Four wires of about 0.8 mm, 1.9 mm thick as a bundle, rise from a turning tube in a robot wrist. They must be held still on its axis, so that no twist reaches their plug. Take the circuit board's top face and the axis as datum. Two hexagon standoffs, 5 mm across flats and 15 mm high, stand at 24 mm radius, at 20 and 200°; their flats may stop at any angle. The turning hub is Ø22 and 9.7 mm high. Plugs stand at x 11, y 17 and x 16.8, y −1.8. The cap's inside lies 19.4 mm up on the axis and closes in to a radius of about 27 mm at 13 mm height; the wires need 5.5 mm under it to bend over. Their ends already carry crimped contacts, and get their plug's housing last, so they can't be threaded through a tight hole. The tube turns 360° each way; 6,000 a year.

A bridge between the standoffs reaches the axis over the turning hub. It is moulded in PA6, which is springy enough for press fits and a snap slit.

Its two sleeves have round bores, which widen for draft from Ø5.6 at the foot to Ø5.9 at the top, and the hexagon's corners measure 5.77 mm. Their lower halves therefore grip at any angle, and the eye stays on the axis. Above a closed 4 mm collar the sleeves are cut back on the outside, where the cap closes in.

The bridge is 4 mm wide and 2.5 mm thick, and clears the hub by 0.7 mm. One arm bends at x 9, y 9 to pass between the plugs.

A Ø5 funnel leads into a Ø1.8 eye, slightly tighter than the bundle. The wires are snapped in one by one through a 0.6 mm slit, narrower than any of them. The eye ends 13.9 mm up, which leaves the 5.5 mm for their bend.

The part in CadQuery (millimetres):

```python
"""Small wire guide. z = 0 lies on the tube's axis, 20.6 under the board's top face."""

import math
import cadquery as cq

CAP_WALL = 2
BOARD_Z = 19
BOARD_T = 1.6
BOARD_TOP = BOARD_Z + BOARD_T
POST_D = 6.6
GUIDE_Z, GUIDE_T, GUIDE_W, GUIDE_WALL = 31, 2.5, 4, 1.2  # the bridge that grips the wires on the axis, over the upper mouth
GUIDE_TOP, GUIDE_COLLAR, GUIDE_WRAP = GUIDE_Z + GUIDE_T, 4, 1.5  # over their closed collars its sleeves are cut back for the cap, to this far past their axes
GUIDE_H, GUIDE_LEAN = GUIDE_TOP - BOARD_TOP, 0.14  # the sleeves' height, and their draft over it
DRAFT, SHUT_OFF = 0.6, 4  # the reliefs lean more, since the mould's halves shut on each other there
EYE_L, EYE_MOUTH_D, SLIT_MOUTH_W, EYE_HEADROOM = 2, 5, 2.4, 5.5  # the eye stands as high as the wires' bend under the cap allows

r = 32  # barrel
crown = (42, 0.04)  # plane on the cap: z on the axis, slope
screw = 2.5  # thread of the inner screws
eye_d = 1.8  # of the wire guide, a little under its bundle
slit_w = 0.6  # at the eye, under its thinnest wire
guide_posts = (200, 20)  # the two standoffs that carry it
guide_knee = (9, 9)  # takes its second arm round the plugs

post_r = r - 8
standoff_flats = screw + 2.5
standoff_corners = standoff_flats / math.cos(math.radians(30))
guide_bore = standoff_corners / 2 - 0.08
eye_top = crown[0] - CAP_WALL - EYE_HEADROOM


def polar(radius, angle, z=0):
    return (radius * math.cos(math.radians(angle)), radius * math.sin(math.radians(angle)), z)


def cone(bottom_r, top_r, height, base):
    return cq.Workplane(obj=cq.Solid.makeCone(bottom_r, top_r, height, cq.Vector(*base), cq.Vector(0, 0, 1)))


def guide_turret():
    return cone(EYE_MOUTH_D / 2 + GUIDE_WALL, eye_d / 2 + GUIDE_WALL, eye_top - GUIDE_TOP, (0, 0, GUIDE_TOP))


def guide_passage():
    """Funnel and eye, and the flared slit through which the wires are snapped in one by one."""
    eye, reach, mouth, height = eye_d / 2, EYE_MOUTH_D, SLIT_MOUTH_W / 2, eye_top - GUIDE_Z
    throat = slit_w / 2 + height * math.tan(math.radians(DRAFT))
    root = throat - (mouth - throat) * eye / (reach - eye)
    funnel = (
        cq.Workplane("XZ")
        .polyline([(0, GUIDE_Z), (EYE_MOUTH_D / 2, GUIDE_Z), (eye, eye_top - EYE_L), (eye, eye_top), (0, eye_top)])
        .close()
        .revolve(360, (0, 0, 0), (0, 1, 0))
    )
    slit = (
        cq.Workplane("XY", origin=(0, 0, GUIDE_Z))
        .transformed(rotate=(0, 0, guide_posts[0] - 90))
        .polyline([(0, -root), (reach, -mouth), (reach, mouth), (0, root)])
        .close()
        .extrude(height, taper=DRAFT)
    )
    return funnel.union(slit)


def guide_socket(angle):
    """A sleeve's bore, tightest at its collar, and its relief."""
    bore = cone(guide_bore, guide_bore + GUIDE_LEAN, GUIDE_H, polar(post_r, angle, BOARD_TOP))
    relief = (
        cq.Workplane("XY", origin=(0, 0, GUIDE_TOP))
        .center(post_r + GUIDE_WRAP + POST_D / 2, 0)
        .rect(POST_D, 2 * POST_D)
        .extrude(GUIDE_COLLAR - GUIDE_H, taper=SHUT_OFF)
        .rotate((0, 0, 0), (0, 0, 1), angle)
    )
    return bore.union(relief)


first, second = (polar(post_r, angle, GUIDE_Z) for angle in guide_posts)
path = cq.Wire.makePolygon(
    [cq.Vector(*p) for p in (first, (0, 0, GUIDE_Z), (*guide_knee, GUIDE_Z), second)]
).fillet(GUIDE_W)

part = (
    cq.Workplane(obj=path.offset2D(GUIDE_W / 2)[0])
    .toPending()
    .extrude(GUIDE_T)
    .union(cq.Workplane("XY", origin=(0, 0, GUIDE_Z)).circle(EYE_MOUTH_D / 2 + GUIDE_WALL).extrude(GUIDE_T))
    .union(guide_turret())
    .cut(guide_passage())
)
for angle in guide_posts:
    foot = polar(post_r, angle, BOARD_TOP)
    part = part.union(cone(guide_bore + GUIDE_WALL - GUIDE_LEAN, guide_bore + GUIDE_WALL, GUIDE_H, foot))
for angle in guide_posts:
    part = part.cut(guide_socket(angle))

result = part
```
